- Purpose: hold a satellite antenna with a built-in compass inside a drone's rear fuselage.
- The unit is a puck, 50 mm across, 16 mm high, 26 g, with an adhesive pad underneath. It must lie level and face the sky through the plastic roof.
- Place: centred 668 mm aft of the nose. There the fuselage is 56 mm to each side at its parting plane and 69 mm high above it, with a rounded roof and a 1.2 mm wall.
- Motor leads with up to 50 A run along the keel, 45 mm below the parting plane. Keep the puck's centre at least 80 mm above them.
- No magnetic metal nearby.
- The roof half is fitted out upside down before the fuselage is closed.
- Loads: 3 g and vibration. Volume: 200 a year.

Distance from the motor leads decides the height. The platform's top is 41 mm above the parting plane, so the puck's centre lies 94 mm over the leads and its top still clears the roof.

A shelf standing on the floor would be tall and would shake. At this height the fuselage is only about 90 mm wide, so a bridge from wall to wall is short and stiff. It is 24 mm long fore and aft, with a top 2 mm thick. At each end a foot, also 2 mm thick, turns down along the wall. With the top it is 12 mm high and gives the adhesive a proper area.

The feet follow the curve of the shell, which printing gives at no cost. ASA isn't magnetic, lets the signal through and bonds well to the ASA roof. It is printed solid, since the walls are thin and it has to stay still under the compass. No screws are needed: the puck's own pad holds it.

The model, in CadQuery:

```python
"""Compass cradle. A bridge across the spine, bonded to the upper shell by its two feet."""

import math
import cadquery as cq

SEAM = 0.154  # bond line between two skins
BOND = 0.16  # bond line between a skin and what lies inside it
HULL = [  # station, half width, height above and depth below the datum, fullness of the belly
    (4, 15, 16, 12, 2.1), (15, 27, 25, 22, 2.1), (35, 41, 37, 33, 2.2), (70, 57, 50, 47, 2.4), (120, 73, 64, 60, 2.8),
    (180, 84, 77, 70, 3.2), (250, 89, 86, 77, 3.4), (330, 88, 90, 80, 3.5), (410, 83, 89, 79, 3.5), (500, 74, 84, 75, 3.5),
    (600, 63, 76, 67, 3.4), (700, 53, 66, 58, 3.2), (800, 44, 56, 49, 3), (900, 36, 46, 40, 2.7), (1000, 29.5, 36, 32, 2.5),
    (1100, 25, 27.5, 26, 2.2), (1186, 23.5, 23.5, 23.5, 2)]
WALL, DRAFT = 1.2, 1.5
LINING = WALL + BOND
COMPASS_Y = 668
COMPASS_Z = 41
CRADLE = (24, 2, 12)


def curve(points):
    return cq.Edge.makeSpline([cq.Vector(*p) for p in points], parameters=list(range(len(points))))


def ring(run):
    """A closed wire through a run of points; its ends are bridged straight."""
    return cq.Wire.assembleEdges([curve(run), cq.Edge.makeLine(cq.Vector(*run[-1]), cq.Vector(*run[0]))])


def hull_row(y):
    u, us = math.sqrt(y + 2), [math.sqrt(row[0] + 2) for row in HULL]
    k = min(max(sum(s <= u for s in us) - 1, 0), len(us) - 2)

    def slope(j, i):
        a, b = ((HULL[m + 1][i] - HULL[m][i]) / (us[m + 1] - us[m]) for m in (min(max(j - 1, 0), len(us) - 3), min(j, len(us) - 2)))
        return (a + b) / 2 if j < len(us) - 1 else (3 * b - a) / 2

    h = us[k + 1] - us[k]
    t = (u - us[k]) / h
    return [(1 + 2 * t) * (1 - t) ** 2 * HULL[k][i] + t * t * (3 - 2 * t) * HULL[k + 1][i]
            + h * t * (1 - t) * ((1 - t) * slope(k, i) - t * slope(k + 1, i)) for i in range(1, 5)]


def depth(x, y, z):
    """How far a point lies under the fuselage's outer face."""
    side, step, lean = (1 if z >= 0 else -1), 0.05, math.tan(math.radians(DRAFT))

    def reach(x, y, z):
        w, top, keel, n = hull_row(y)
        h, n = (top, 2 + (n - 2) / 5) if side > 0 else (keel, n)
        return (abs(x / (w - lean * side * z)) ** n + abs(z / h) ** n) ** (1 / n)

    r = reach(x, y, z)
    return (1 - r) * step / math.hypot(reach(x + step, y, z) - r, reach(x, y + step, z) - r, reach(x, y, z + step) - r)


def crossing(inside, near, far):
    """Where inside() stops being true between near and far."""
    for _ in range(22):
        mid = (near + far) / 2
        near, far = (mid, far) if inside(mid) else (near, mid)
    return near


def on_hull(start, way, inset=0):
    def at(t):
        return tuple(a + t * b for a, b in zip(start, way))
    return at(crossing(lambda t: depth(*at(t)) > inset, 0, 110))


def hull_arc(y, side, inset, rim=SEAM / 2):
    w, top, keel, _ = hull_row(y)
    turns = [math.pi * k / 20 for k in range(21)]
    return [on_hull((0, y, side * rim), cq.Vector(w * math.cos(a), 0, side * (top if side > 0 else keel) * math.sin(a)).normalized().toTuple(), inset) for a in turns]


def stations(y0, y1):
    a, b = math.sqrt(y0 + 2), math.sqrt(y1 + 2)
    count = max(4, round((b - a) / 0.85))
    return [(a + (b - a) * k / count) ** 2 - 2 for k in (*range(count), count - 0.5, count)]


def hull_half(side, y0, y1, inset):
    return cq.Workplane(obj=cq.Solid.makeLoft([ring(hull_arc(y, side, inset)) for y in stations(y0, y1)]))


length, thick, foot = CRADLE
span = (COMPASS_Y - length, COMPASS_Y + length)
opening = (
    cq.Workplane("XY", origin=(0, COMPASS_Y, COMPASS_Z - thick))
    .rect(200, 2 * length - 2)
    .extrude(-foot)
    .intersect(hull_half(1, *span, LINING + thick))
)
cradle = (
    cq.Workplane("XY", origin=(0, COMPASS_Y, COMPASS_Z))
    .rect(200, length)
    .extrude(-foot)
    .intersect(hull_half(1, *span, LINING))
    .cut(opening)
)

result = cradle
```
